The base of our delivery robot needs a lid that ties its posts together and carries its sensors; 300 a year, indoors.

Datum: plate centre, x across, y to the rear.
- Four chassis posts end under it at (±158, ±175), with M10 studs that pass through into the cabinet's spacers.
- Four suspension posts end under it at (±143, ±46), with M6 screws from above. Their pitch is set by other parts and varies by some tenths.
- Lidar: four M3 screws from below, on a 44 mm square about (0, -125).
- Two sensor brackets: M4 screws from above at (±55, ±186).
- Harness tube: 25 mm snap spigot at (0, 150).
- Cables: four grommets for 22 mm holes at (±100, ±92).

A moving cover surrounds it: stay within 412 x 462 mm, corners R41. About 52 kg stands on the spacers, and a sill strike adds 750 N sideways. The plate can be seen through a slot.

All the neighbours meet this piece on its two faces, so it stays a flat plate, laser cut from 6061-T6. At 400 x 450 x 5 mm the blank weighs 2.4 kg; steel of that size would weigh 7 kg.

The cabinet's weight passes straight from spacer to post through the plate, which is only clamped there. The stud holes are 10.5 mm, close to the M10 studs, because these joints place the cabinet. The suspension screws get 7.5 mm holes instead. Their 0.75 mm of float all round lets the posts keep the pitch they already have, so they don't bind.

Five millimetres gives the brackets' M4 threads seven turns, so those screws need no nuts. The lidar's holes are plain 3.4 mm.

Corners of R38 keep the plate clear of the moving cover. Black anodising protects it and keeps the slot dark.

The model, in FreeCAD:

```python
"""Top plate."""

import FreeCAD as App
import Part
from FreeCAD import Vector

SIDES = (-1, 1)
CLEAR = {3: 3.4, 4: 4.5, 5: 5.5, 6: 6.6, 8: 9, 10: 11}
GROMMET_HOLE = 22
CASTER_X = 158
CASTER_Y = 175
TOP_T = 5
TOP_W = 400
TOP_D = 450
TUBE_Y = 150
TUBE_SEAT = 25
TRACK = 380
MOTOR_X = TRACK / 2 - 33
CARRIER_T = 28
GUIDE_X = MOTOR_X - CARRIER_T / 2
GUIDE_Y = 46
GUIDE_FLOAT = 7.5
LIDAR_Y = -125
LIDAR_HOLES = [(x * 22, y * 22) for x in SIDES for y in SIDES]
SENSOR_BAR_SCREWS = [(-55, 186), (55, 186)]
GROMMET_X = 100
GROMMET_Y = 92
TOP_GROMMETS = [(x * GROMMET_X, y * GROMMET_Y) for x in SIDES for y in SIDES]


def about(centre, points):
    return [(centre[0] + x, centre[1] + y) for x, y in points]


def turned(points):
    return [(-x, -y) for x, y in points]


def discs(points, d):
    return [Part.makeCylinder(d / 2, TOP_T + 2, Vector(x, y, -1)) for x, y in points]


GUIDES = [(x * GUIDE_X, y * GUIDE_Y) for x in SIDES for y in SIDES]
CASTERS = [(x * CASTER_X, y * CASTER_Y) for y in SIDES for x in SIDES]

part = Part.makeBox(TOP_W, TOP_D, TOP_T, Vector(-TOP_W / 2, -TOP_D / 2, 0))
corners = [e for e in part.Edges if abs(e.CenterOfMass.z - TOP_T / 2) < 1e-6]
part = part.makeFillet(38, corners)

holes = discs(CASTERS, CLEAR[10] - 0.5)
holes += discs(GUIDES, GUIDE_FLOAT)
holes += discs([(0, TUBE_Y)], TUBE_SEAT)
holes += discs(TOP_GROMMETS, GROMMET_HOLE)
holes += discs(SENSOR_BAR_SCREWS + turned(SENSOR_BAR_SCREWS), 4)
holes += discs(about((0, LIDAR_Y), LIDAR_HOLES), CLEAR[3])

result = part.cut(holes)
Part.show(result)
```
